- Job: stiffen a hanging post that carries a vehicle's battery tray and takes the axles' push and pull.
- Datum: the centreline of the frame's front end member, which is 40 mm deep.
- The post is 30 mm wide. Its front face is upright, parallel to the end member's rear face and 347 mm behind it. The post runs from 20 to 260 mm below the datum.
- Braking puts up to 820 N on each post, fore or aft, 302 mm below the datum.
- Both neighbours are mild steel and already in place when this part is fitted.
- Wet, salty road spray.
- 200 pieces a year.

Without help the post bends from its top: 820 N x 282 mm = 231 N m, or about 124 MPa in a 30 x 30 x 2 mm post. A diagonal strut that meets it 200 mm below the datum leaves 820 N x 102 mm = 84 N m.

With 347 mm between the faces, that height sets the strut at 30 degrees. It carries 820 x 302 / 200 = 1.24 kN level, or 1.43 kN along its axis. In 30 x 30 x 2 mm box tube this is under 7 MPa, so strength does not set the size. The section matches the post's width.

Both faces are upright, so the two end cuts are parallel 30 degree mitres, made at one saw setting. The cut face is 34.6 mm high and fits on the 40 mm member. S235 welds to its neighbours, and the coating follows welding.

CAD program (FreeCAD, mm):

```python
"""Brace. Takes the axles' push and pull from the hanging post up to the front end member.

Drawn lying level along x, with its middle on the origin. In place it slopes at 30 degrees, +x forward and up and +y upward,
and its middle is 173.5 behind the end member's rear face and 100 below the member's centreline."""

import math
import FreeCAD as App
import Part
from FreeCAD import Vector

TUNNEL = 505  # half length of the opening that takes the locker box
SMALL_TUBE = 30
WALL = 2
TUBE_R = 3
CROSS_Y = 145
BULKHEAD_T = 2
BAY_Y = TUNNEL + BULKHEAD_T
BRACE_ANGLE, BRACE_RUN = 30, BAY_Y - CROSS_Y - SMALL_TUBE / 2
FAR = 1000


def tan(degrees):
    return math.tan(math.radians(degrees))


def rounded_bar(length, w, h, radius):
    """A bar along x, centred on the origin, with its long edges rounded."""
    bar = Part.makeBox(length, w, h, Vector(-length / 2, -w / 2, -h / 2))
    long_edges = [e for e in bar.Edges if e.BoundBox.XLength > length / 2]
    return bar.makeFillet(radius, long_edges)


SMALL = (SMALL_TUBE, SMALL_TUBE, WALL)


def box_tube(section, length, radius=TUBE_R):
    w, h, wall = section
    outer = rounded_bar(length, w, h, radius)
    inner = rounded_bar(length, w - 2 * wall, h - 2 * wall, radius - wall)
    return outer.cut(inner)


run = BRACE_RUN
angle = BRACE_ANGLE
section = SMALL
radius = TUBE_R

half, skew = run / math.cos(math.radians(angle)) / 2, SMALL_TUBE * tan(angle)
tube = box_tube(section, 2 * run, radius)
corners = [(-half - skew, -SMALL_TUBE), (half - skew, -SMALL_TUBE), (half + skew, SMALL_TUBE), (skew - half, SMALL_TUBE)]
points = [Vector(x, y, -FAR) for x, y in corners]
keep = Part.Face(Part.makePolygon(points + points[:1])).extrude(Vector(0, 0, 2 * FAR))

result = tube.common(keep)
Part.show(result)
```
